- One of two arms that carry the cross grip of a fire monitor's valve handle. The opposite arm turns the valve; this one only keeps the grip square.
- Datum: the valve's turning axis. Here the arm holds a pressed-in plain bush, 18 mm outside and 12 mm long overall, with a 24 mm flange, 1 mm thick, on the inner face.
- The grip's end, 36 mm across, is clamped to the inner face by an M10 screw 125 mm from the datum.
- Up to 300 N on the grip, in any direction; 90° of swing.
- Handled with gloves, wet, outdoors.
- The monitor is carried by hand, so grams count.
- 1,000 a year.

Because the arm is free on its bush, it passes no turning moment to the valve. What remains is push and pull along it and some side load from the grip. That allows a light plate: 6061, milled in two set-ups and hard anodised.

The 12 mm thickness holds the 11 mm of bush behind its flange. The hub has a 17 mm radius round the 18 mm hole, which leaves 8 mm of wall and a full face for the flange. The other end has an 18 mm radius to match the grip. Between them the arm tapers to 21 mm wide.

Three holes of 17, 14 and 11 mm follow the taper and save about 16 g. At the smallest, some 114 mm² is left, and 300 N along the arm gives under 3 MPa. Sideways, along the grip, the same force bends the plate and counts for far more. If this arm took it all, 300 N x 125 mm = 37.5 Nm would reach the hub, where the two 8 mm walls beside the hole have a section modulus of some 346 mm³, chamfers allowed for. That gives about 110 MPa, under half of the 240 MPa that 6061-T6 bears before it yields. All outer edges have a 2 mm chamfer, so that nothing sharp meets the glove.

The model, in FreeCAD:

```python
"""Floating arm."""

from math import sqrt

import FreeCAD as App
import Part
from FreeCAD import Vector

CLEAR = {10: 10.5}
FAR_JOURNAL = 16
ARM_L = 125
ARM_T = 12
ARM_END = 18
ARM_CHAMFER = 2
ARM_HOLES = [(56.5, 17), (79.5, 14), (99.5, 11)]  # distance, diameter


def leg(r, side):
    """The other leg of a right triangle whose hypotenuse is r."""
    return sqrt(r * r - side * side)


def radius_arc(start, end, r):
    """An arc of radius r that bulges to the left of the way from start to end."""
    chord = end - start
    sag = r - leg(r, chord.Length / 2)
    middle = (start + end) * 0.5 + Vector(-chord.y, chord.x, 0) * (sag / chord.Length)
    return Part.Arc(start, middle, end).toShape()


def arm():
    """A lightened arm with chamfered edges."""
    x, y = ARM_L - 11, leg(ARM_END, 11)
    end_right, end_left = Vector(x, -y, 0), Vector(x, y, 0)
    neck_right, neck_left = Vector(ARM_L - 24, -10.5, 0), Vector(ARM_L - 24, 10.5, 0)
    outline = Part.Wire([
        Part.Arc(end_right, Vector(ARM_L + ARM_END, 0, 0), end_left).toShape(),
        radius_arc(end_left, neck_left, 20),
        Part.LineSegment(neck_left, Vector(44, 17, 0)).toShape(),
        Part.LineSegment(Vector(44, 17, 0), Vector(0, 17, 0)).toShape(),
        Part.Arc(Vector(0, 17, 0), Vector(-17, 0, 0), Vector(0, -17, 0)).toShape(),
        Part.LineSegment(Vector(0, -17, 0), Vector(44, -17, 0)).toShape(),
        Part.LineSegment(Vector(44, -17, 0), neck_right).toShape(),
        radius_arc(neck_right, end_right, 20),
    ])
    plate = Part.Face(outline).extrude(Vector(0, 0, ARM_T))
    rims = [e for e in plate.Edges if e.BoundBox.ZLength < ARM_T / 2]
    plate = plate.makeChamfer(ARM_CHAMFER, rims)
    for at, d in ARM_HOLES:
        plate = plate.cut([
            Part.makeCylinder(d / 2, ARM_T, Vector(at, 0, 0)),
            Part.makeCone(d / 2 + 1, d / 2, 1, Vector(at, 0, 0)),
            Part.makeCone(d / 2, d / 2 + 1, 1, Vector(at, 0, ARM_T - 1)),
        ])
    return plate.cut(Part.makeCylinder(CLEAR[10] / 2, ARM_T, Vector(ARM_L, 0, 0)))


floating = arm().cut(Part.makeCylinder((FAR_JOURNAL + 2) / 2, ARM_T))

result = floating
Part.show(result)
```
